In an electric cylinder, a pair of thrust bearings sits in an aluminium block, and this part keeps their outer rings in place. From the block's end face, the rings' end lies 2 mm inside; they are 47 mm outside and open to 38.2 mm inside. The block has four M5 threads on a 57 mm circle. A hexagon nut, 36.7 mm across its corners, turns on the axis from 2 mm inside the face to 10 mm outside it. A 12 mm plate with a 68 mm bore lies against the same face, and must be centred on the bearings by this part. The screw pushes outward on the rings with up to 10 kN. Bearing widths vary by some tenths. 400 a year.

The part must press on the rings whatever their width, and centre the outer plate. It is turned from C45; steel's stiffness keeps an 8 mm flange from dishing between the ring and the screws.

A nose 2.5 mm high reaches rings that lie 2 mm deep, so the flange stays about 0.5 mm off the block and the screws always load the bearings. Four M5 screws at 5 N m give 4 × 5 / (0.2 × 0.005) = 20 kN, twice the peak.

The nose is 46.96 mm outside, to slide into the 47 mm seat, and 40 mm inside, so it touches only the outer ring. The 38 mm bore passes the turning nut with 0.65 mm to spare at its corners. The rim is 67.96 mm, a sliding fit in the plate's 68 mm bore. Nose and rim are turned in one chucking, since together they align plate and bearings. The four 5.5 mm holes are drilled in a jig.

CAD program (FreeCAD, mm):

```python
"""Clamp plate. Its outer face lies on z = 0 and its nose points up; the block's end face is at about z = 8.5."""

import math
import FreeCAD as App
import Part
from FreeCAD import Vector

EDGE = 0.5  # broken edges and lead-ins
SLIP = 0.04  # off a spigot that slides into its bore
CLEARANCE = {2.5: 2.9, 3: 3.4, 4: 4.5, 5: 5.5, 6: 6.6, 8: 9}
THRUST = (20, 47, 14)
CLAMP_D, CLAMP_T, CLAMP_BORE, CLAMP_NOSE, CLAMP_NOSE_BORE = 68, 8, 38, 2.5, 40
CLAMP_SCREW = 5
CLAMP_PCD = 57


def chamfered(points):
    """The corners of a half section with their chamfers worked in."""
    out = []
    for before, (d, z, *size), after in zip([points[-1], *points], points, [*points[1:], points[0]]):
        for other in (before, after) if size else ():
            share = size[0] / math.hypot((other[0] - d) / 2, other[1] - z)
            out.append((d + (other[0] - d) * share, z + (other[1] - z) * share))
        if not size:
            out.append((d, z))
    return out


def half_section(*points):
    corners = [Vector(d / 2, 0, z) for d, z in chamfered(points)]
    return Part.Face(Part.makePolygon([*corners, corners[0]]))


def plain_hole(d, depth, x, y, z):
    return Part.makeCylinder(d / 2, depth, Vector(x, y, z - depth))


def on_circle(pcd, angles):
    return [(pcd / 2 * math.cos(math.radians(a)), pcd / 2 * math.sin(math.radians(a))) for a in angles]


SQUARE = (0, 90, 180, 270)
CLAMP_SCREWS = on_circle(CLAMP_PCD, SQUARE)

rim, nose, top = CLAMP_D - SLIP, THRUST[1] - SLIP, CLAMP_T + CLAMP_NOSE
# its nose presses on the outer rings
plate = half_section((CLAMP_BORE, 0), (rim, 0, EDGE), (rim, CLAMP_T, EDGE), (nose, CLAMP_T), (nose, top, EDGE),
                     (CLAMP_NOSE_BORE, top), (CLAMP_NOSE_BORE, CLAMP_T), (CLAMP_BORE, CLAMP_T))
plate = plate.revolve(Vector(0, 0, 0), Vector(0, 0, 1), 360)
plate = plate.cut([plain_hole(CLEARANCE[CLAMP_SCREW], CLAMP_T, x, y, CLAMP_T) for x, y in CLAMP_SCREWS])

result = plate
Part.show(result)
```
